When the fingers of this prosthetic hand close, a link must swing the thumb toward them. It joins two steel shoulder pins whose centres are 26.66 mm apart. One sits 10 mm from the finger shaft and swings through 70°, the other 16 mm from the thumb's pivot and swings through about 30°. Each pin offers a running journal of 4.47 mm diameter and 3.44 mm length under a 6 mm head. The hardest pinch pushes through the link with 510 N, and opening against an obstacle may pull as hard. Grease is renewed only at service. Five a year.

The link is a flat bar with two eyes, cut by laser from 3.04 mm phosphor bronze sheet. Bronze runs directly on the steel pins, so the eyes need no bushes, for which there is little room under 6 mm heads.

Cutting alone is not accurate enough for a bearing, so both eyes are reamed to 4.5 mm in one jig, which also fixes their spacing. The sheet leaves 0.4 mm of side play on the 3.44 mm journals, enough to turn freely.

The bar is 7.2 mm wide with round ends. A 510 N pull leaves 2.7 × 3.04 = 8.2 mm² beside an eye, or 62 MPa, and the pin presses on the bronze with 510 / (4.5 × 3.04) = 37 MPa. At this length a push of 510 N is far from buckling it, so a straight bar without ribs will do.

The model, in CadQuery:

```python
"""Thumb link."""

import math
import cadquery as cq


def polar(r, angle, centre=(0, 0)):
    return centre[0] + r * math.cos(math.radians(angle)), centre[1] + r * math.sin(math.radians(angle))


KNUCKLE = (74, -8)
THUMB_PIVOT = (49, 28)
LINK = 3.04
SECTOR_ARM = (10, 110)
THUMB_ARM = (16, -100)
PIN_RUN_D = 4.5
PIN_BOSS_R = 3.6
SECTOR_PIN, THUMB_PIN = polar(*SECTOR_ARM, KNUCKLE), polar(*THUMB_ARM, THUMB_PIVOT)
LINK_LONG = math.dist(SECTOR_PIN, THUMB_PIN)
LINK_HOLES = [(x, 0) for x in (0, LINK_LONG)]

result = (
    cq.Workplane("XY")
    .center(LINK_LONG / 2, 0)
    .slot2D(LINK_LONG + 2 * PIN_BOSS_R, 2 * PIN_BOSS_R)
    .extrude(LINK)
    .faces(">Z")
    .workplane(origin=(0, 0, LINK))
    .pushPoints(LINK_HOLES)
    .hole(PIN_RUN_D)
)
```
